On each side of a black indicator cover, a pointer 0.8 mm wide at its tip moves 3 mm either way from its middle position, and this part gives the two end positions, "open" and "shut", a mark to read it against. It lies on the cover's flat side, which leans inward by 1° and is free from 2.5 mm above the base, where the pointer's opening ends, up to 32 mm; the pointer's tip stands 8.7 mm above the base, and its back passes 0.8 mm from the cover. Indoor air at up to 80 °C is all it meets, and the two sides of each valve make 2,000 a year.

Only 0.8 mm lies between cover and pointer, so the scale is a flat plate of 0.5 mm, which leaves 0.3 mm for the pointer to pass. White polycarbonate sheet stands out against the black cover and bears 80 °C. A laser cuts the outline and engraves the marks and words in one setting, without a mould.

- **Marks:** two lines 6 mm apart match the pointer's 3 mm each way. They are 0.3 mm wide, narrower than the 0.8 mm tip, and 0.3 mm deep, which leaves 0.2 mm of sheet beneath.
- **Height of the marks:** they run from 7 to 20 mm above the lower edge. With that edge 3 mm above the cover's base, they start at 10 mm, just over the pointer's tip, so the pointer never hides them.
- **Outline:** 22 × 26.5 mm, which ends at 29.5 mm on the flat side. The upper corners are rounded to 5 mm.
- **Symmetry:** the marks lie evenly about the middle, so one outline with its two marks serves both sides of the cover.
- **Words:** "open" and "shut" change hands from one side of the cover to the other, so with bare marks an open valve could be taken for a shut one. "SHUT" is therefore engraved beside the mark nearer the valve's body and "OPEN" beside the other, in letters 3 mm high that run along the marks. Of the 7.85 mm of sheet free there, 1.35 mm stays between mark and letters and 3.5 mm outside them. Each word is 11 mm long and runs from 8 to 19 mm above the lower edge, so the pointer doesn't hide it either. The letters are straight strokes, as wide and as deep as the marks.
- **Two versions:** the words make two versions, 1,000 a year of each. The program builds the one for the side where the valve's body lies to the left; the other has the two words swapped. Whoever glues them on checks that "SHUT" lies toward the body on both sides.

CAD program (build123d, mm):

```python
"""Scale."""

from build123d import *

TRIP = 3
SCALE_W = 22
SCALE_H = 26.5
SCALE_T = 0.5
TICK = (7, 20)
DOWN = (Align.CENTER, Align.CENTER, Align.MAX)

# Beside the left and the right mark, where the valve's body lies to the left; the other version swaps them
WORDS = ("SHUT", "OPEN")
WORD_X = 6
LETTER_PITCH = 3
STROKE = 0.3  # wide and deep, like the marks

# Strokes of a letter 2 wide and 3 high, as (x, y, length, angle) from its middle
TOP, WAIST, FOOT = [(0, y, 2, 0) for y in (1.35, 0, -1.35)]
LEFT, MIDDLE, RIGHT = [(x, 0, 3, 90) for x in (-0.85, 0, 0.85)]
LETTERS = {
    "S": [TOP, WAIST, FOOT, (-0.85, 0.675, 1.65, 90), (0.85, -0.675, 1.65, 90)],
    "H": [LEFT, WAIST, RIGHT],
    "U": [LEFT, FOOT, RIGHT],
    "T": [TOP, MIDDLE],
    "O": [LEFT, TOP, FOOT, RIGHT],
    "P": [LEFT, TOP, WAIST, (0.85, 0.675, 1.65, 90)],
    "E": [LEFT, TOP, WAIST, FOOT],
    "N": [LEFT, (0, 0, 3.2, -57.8), RIGHT],
}


def scale_plan():
    with BuildSketch() as s:
        Rectangle(SCALE_W, SCALE_H, align=(Align.CENTER, Align.MIN))
        fillet(s.vertices().group_by(Axis.Y)[-1], 5)
    return s.sketch


def word_plan(word):
    with BuildSketch() as s:
        for i, letter in enumerate(word):
            for x, y, length, angle in LETTERS[letter]:
                with Locations((LETTER_PITCH * (i - 1.5) + x, y)):
                    Rectangle(length, STROKE, angle)
    return s.sketch


with BuildPart() as p:
    extrude(scale_plan(), SCALE_T)
    with Locations((0, sum(TICK) / 2, SCALE_T)), GridLocations(2 * TRIP, 0, 2, 1):
        Box(0.3, TICK[1] - TICK[0], 0.3, align=DOWN, mode=Mode.SUBTRACT)
    for x, word in zip((-WORD_X, WORD_X), WORDS):
        extrude(Pos(x, sum(TICK) / 2, SCALE_T) * Rot(0, 0, 90) * word_plan(word), -STROKE, mode=Mode.SUBTRACT)

result = p.part
```
